Two rails under a drone carry this plate, and a camera mount hangs from it on rubber balls. Origin at the plate's centre, y to the rear, millimetres.

The rails run along y at x = ±30. Four fittings stand on the plate at y = ±53, each with two M2.5 threads, 4.5 to either side of its rail's axis. Twelve balls button into 8 mm holes at (±70, ±32), (±69, ±50) and (±50, ±51), and their grooves take 2 mm.

A second plate hangs 15 below. The screws in it at (±15, 14), (0, -1) and (0, 29) must be reached from above, and a bundle of leads goes down past them. A plug socket, 16 wide, is taped on top at the middle of the rear edge.

The balls pull with 30 N in all at full thrust. Keep it light. Dry use, 2,000 a year.

Thickness follows the balls: 2 mm. Phenolic laminate, drilled and routed from sheet, is the cheapest way to a flat plate with this many holes, and no tool has to be paid off.

A 64 mm eye in the middle reaches past the farthest screw at 29 mm, so a key gets to all four, and the leads drop through beside them. Two slots, 30 x 10 mm at y = ±46, lighten it further; the rear one leaves a 9 mm strip for the socket's tape.

The eye and slots weaken the centre line, so I check there. Each side's balls pull with 15 N, on average 33 mm outside the rail: 15 x 33 = 495 N mm. The section left is 120 - 64 - 20 = 36 mm wide, with a modulus of 24 mm³, so 21 MPa. That is comfortable.

The outline is 158 x 120 mm, with the sides cut in to x = ±50 between the ball groups.

The model, in build123d:

```python
"""Upper damper plate."""

from build123d import *

PLATE_T = 2
CLEAR = {2: 2.2, 2.5: 2.7, 3: 3.2, 4: 4.3}  # clearance holes, ISO 273 fine
RAIL_X = 30
HANGER_PITCH = 9
GIMBAL_HANGER_Y = 53
BALL = dict(d=16, gap=15, neck=8, seat=11, flange=14, rim=2.5, wall=1.5)
DAMPER_QUARTER = [(70, 32), (69, 50), (50, 51)]
MOUNT_QUARTER = [(50, 14), (79, 24), (79, 60)]
MOUNT_EYE_D, MOUNT_SLOT = 64, (30, 10, 46)


def quartered(points):
    """The points of one quadrant and their mirror images, in order round the centre."""
    half = [*points, *[(-x, y) for x, y in reversed(points)]]
    return [*half, *[(x, -y) for x, y in reversed(half)]]


def outline(points, radius=0, plane=Plane.XY):
    """A closed polygon with rounded corners."""
    if sum(a[0] * b[1] - b[0] * a[1] for a, b in zip(points, [*points[1:], points[0]])) < 0:
        points = points[::-1]
    with BuildSketch(plane, mode=Mode.PRIVATE) as sketch:
        Polygon(*points, align=None)
        if radius:
            fillet(sketch.vertices(), radius)
    return sketch.sketch


def holes(points, diameter):
    """Round holes in the current sketch."""
    with Locations(*points):
        Circle(diameter / 2, mode=Mode.SUBTRACT)


def hanger_holes(y):
    return quartered([(RAIL_X + side * HANGER_PITCH / 2, y) for side in (-1, 1)])


length, width, y = MOUNT_SLOT
with BuildPart() as plate:
    with BuildSketch():
        add(outline(quartered(MOUNT_QUARTER), 8))
        holes([(0, 0)], MOUNT_EYE_D)
        with GridLocations(0, 2 * y, 1, 2):
            SlotOverall(length, width, mode=Mode.SUBTRACT)
        holes(quartered(DAMPER_QUARTER), BALL["neck"])
        holes(hanger_holes(GIMBAL_HANGER_Y), CLEAR[2.5])
    extrude(amount=PLATE_T)

result = plate.part
```
